This part closes the underside of a gear pump that hangs in an oil tank. Positions are x, y in mm from the drive shaft's axis; depths count down from the gear face.

1. Two gears (18 teeth, module 0.8, 20 degrees) turn against it at (0, 0) and (-14.4, 0).
2. Pockets 5 mm wide at x -7.2 reach out to y 16.5 (suction) and y -16.5 (delivery, up to 25 bar).
3. The 5.97 mm drive shaft runs in this part at 1,350 rpm and stands on it, 8 mm deep. Its end has a 0.8 mm chamfer. Side load is up to 119 N.
4. The idler's fixed 6 mm pin ends 1 mm deep.
5. Two 3 mm dowels at (3, -20) and (6, 19) reach 13 mm deep. Four M4 screws pass through at (±14.5, ±13).
6. A filter ring of 25 mm bore, 50 mm outside, is clamped beneath and supplies the oil.
7. Depth is at most 18 mm.
8. Yearly need: 4,000, for mineral oil.

Cast iron lets the shaft run directly in the plate, wetted by the pumped oil. The plate is turned to 50 mm, drilled and reamed in one set-up, then ground flat, because the gears seal against its face.

Its 15 mm depth is 8 mm of shaft bore, 4 mm of floor and a 3 mm inlet recess. The full 6 mm bore is 7.5 mm long, and the shaft bears on 7.2 mm of it, down to its chamfer, so 119 N gives 119 / (6 x 7.2) = 2.8 MPa. A 2.5 mm hole through the floor drains leaked oil, which could otherwise lift the shaft.

The 5 mm suction hole reaches 13.3 mm from the axis, but the filter ring is open only to 12.5 mm. The recess, 27 mm across, uncovers the whole hole.

Meshing teeth trap oil. Two grooves 0.6 mm deep free it to either side. The land between them is 2.2 mm, about the distance between successive tooth contacts (π x 0.8 x cos² 20° = 2.2 mm), so delivery is not opened to suction.

The model, in CadQuery:

```python
"""End plate. z counts up from the underside, where the filter ring lies; the gear face is at z = 15."""

import cadquery as cq

M4_CLEAR = 4.5
SHAFT_D = 6
PUMP_D = 50
END_PLATE_H = 15
MODULE = 0.8
TEETH = 18
CENTRES = MODULE * TEETH
IDLER = (-CENTRES, 0)
PUMP_SCREWS = [(x, y) for x in (-14.5, 14.5) for y in (-13, 13)]
DOWELS = [(3, -20), (6, 19)]
DOWEL_SLIP = 3.02
IDLER_POCKET = (6.5, 2)
TRAP_W, TRAP_DEPTH, TRAP_LAND, TRAP_END = 2.5, 0.6, 2.2, 7  # grooves that free the oil trapped between the teeth
FOOT_BORE_L, FOOT_VENT = 8, 2.5  # the drive shaft stands on the floor of its bore in the end plate
SUCTION = (-CENTRES / 2, 8)
SUCTION_D = 5
PLENUM_D = 27
PLENUM_H = 3
TRAP_START = (TRAP_LAND + TRAP_W) / 2
TRAP_MID = (TRAP_START + TRAP_END) / 2

plate = (
    cq.Workplane("XY")
    .circle(PUMP_D / 2)
    .extrude(END_PLATE_H)
    .cut(cq.Workplane("XY").circle(PLENUM_D / 2).extrude(PLENUM_H))
)

plate = (
    plate.faces(">Z")
    .workplane(origin=(0, 0, END_PLATE_H))
    .pushPoints([(0, 0)])
    .hole(FOOT_VENT)
    .pushPoints([SUCTION])
    .hole(SUCTION_D)
    .pushPoints(PUMP_SCREWS)
    .hole(M4_CLEAR)
    .pushPoints(DOWELS)
    .hole(DOWEL_SLIP)
    .pushPoints([(0, 0)])
    .hole(SHAFT_D, FOOT_BORE_L - 0.5)
    .pushPoints([(0, 0)])
    .hole(SHAFT_D - 0.2, FOOT_BORE_L)
    .pushPoints([IDLER])
    .hole(*IDLER_POCKET)
    .pushPoints([(-CENTRES / 2, -TRAP_MID), (-CENTRES / 2, TRAP_MID)])
    .slot2D(TRAP_END - TRAP_START + TRAP_W, TRAP_W, 90)
    .cutBlind(-TRAP_DEPTH)
)

result = plate
```
